A robotic mower's chassis tub needs a front wall, from which the cutting unit hangs. Take x from the machine's middle and z from the ground: the side walls' inner faces are at x = ±243, and the wall reaches from z = 150 to the deck's underside at 468. Two lift lugs stand on its front at |x| = 74 to 84, z = 255 to 450; together they carry 700 N, and a jammed lift pushes them rearward with up to 4,600 N at z = 300. A 28 mm actuator rod passes at x = 0, its axis moving between z = 367 and 395. At x = -33 passes a 34 mm spring, its axis between z = 363 and 388, and a 6 mm thick lever that dips to z = 322. An M25 connector sits at (155, 337), and a 22 mm cable grommet at (-204, 386), whose cable is tied above it. Grass and rain reach the front; yearly need 300.

Two things compete here: the lugs want an unbroken wall, and the lift's moving parts want a hole in the middle of it. The lugs stiffen the plate, so it bends most at their lower ends, 105 mm above its foot. On a strip 150 mm wide, each lug causes 2,300 N × 168/318 × 105 mm / (150 × 6² / 6) = 142 MPa, which a 6 mm plate of S235 takes when it is welded all round into the tub.

The plate is laser cut, 486 × 318 mm. The rod gets an opening of 48 × 80 mm, 10 mm wider than the rod on each side and clear of it by 10.8 mm above and 13 mm below. The spring and lever get 42 × 96 mm, down to z = 315. The two openings run into each other, and their corners have 12 mm radii. The nearer lug still has 20 mm of plate beside it.

A cable tie can't loop round the plate through one slot, so two slots of 7 × 28 mm are cut above the grommet, at x = -204 and -184, z = 434. The tie goes round the 13 mm of plate between them. Edges are broken by 0.3 mm. The connector's hole is cut to 25.5 mm: 25.0 mm would leave its M25 thread no room, and paint narrows it further.

The part in FreeCAD (millimetres):

```python
"""Bulkhead, drawn flat: x points to the machine's left, y is the height above the ground (the brief's z), and the front face lies at z = 6."""

import math
import FreeCAD as App
import Part
from FreeCAD import Vector

EDGE_BREAK = 0.3  # cut edges that a hand meets are brushed to this, in the flat; edge=0 gives such a piece as the laser leaves it
SIDE_X = 249
WALL_T = 6
INNER_X = SIDE_X - WALL_T
SUMP_Z = 150
DECK_Z, DECK_T = 472, 4
WALL_Z = DECK_Z - DECK_T
REEL_SOCKET_AT, BUMPER_LEAD_AT = (155, 337), (-204, 386)  # x, z on the bulkhead
LEAD_HOLE = 22
PIVOT_Z = 300
PIVOT_PITCH = 95
LEVER_LEAN = 15
ACTUATOR_Z = PIVOT_Z + PIVOT_PITCH * math.cos(math.radians(LEVER_LEAN))
BALANCE_X = -33
BALANCE_D = 34
edge = EDGE_BREAK


def rounded_box(x, y, width, height, radius):
    """A block as thick as the wall, centred on x, y, with its upright edges rounded."""
    box = Part.makeBox(width, height, WALL_T, Vector(x - width / 2, y - height / 2, 0))
    return box.makeFillet(radius, [e for e in box.Edges if e.BoundBox.ZLength > WALL_T / 2])


wall = Part.makeBox(2 * INNER_X, WALL_Z - SUMP_Z, WALL_T, Vector(-INNER_X, SUMP_Z, 0))
wall = wall.cut(rounded_box(0, ACTUATOR_Z - 12, 48, 80, 12))
wall = wall.cut(rounded_box(BALANCE_X, PIVOT_Z + 63, BALANCE_D + 8, 96, 12))  # for the spring and its lever
for x in (BUMPER_LEAD_AT[0], BUMPER_LEAD_AT[0] + 20):
    wall = wall.cut(rounded_box(x, 434, 7, 28, 2))  # a cable tie loops round the plate between these slots
wall = wall.cut(Part.makeCylinder(25.5 / 2, WALL_T, Vector(*REEL_SOCKET_AT, 0)))  # room for the connector's M25 thread, and for paint
wall = wall.cut(Part.makeCylinder(LEAD_HOLE / 2, WALL_T, Vector(*BUMPER_LEAD_AT, 0)))
wall = wall.removeSplitter()
if edge:
    wall = wall.makeChamfer(edge, [e for e in wall.Edges if abs(e.CenterOfMass.z - WALL_T / 2) > WALL_T / 4])

result = wall
Part.show(result)
```
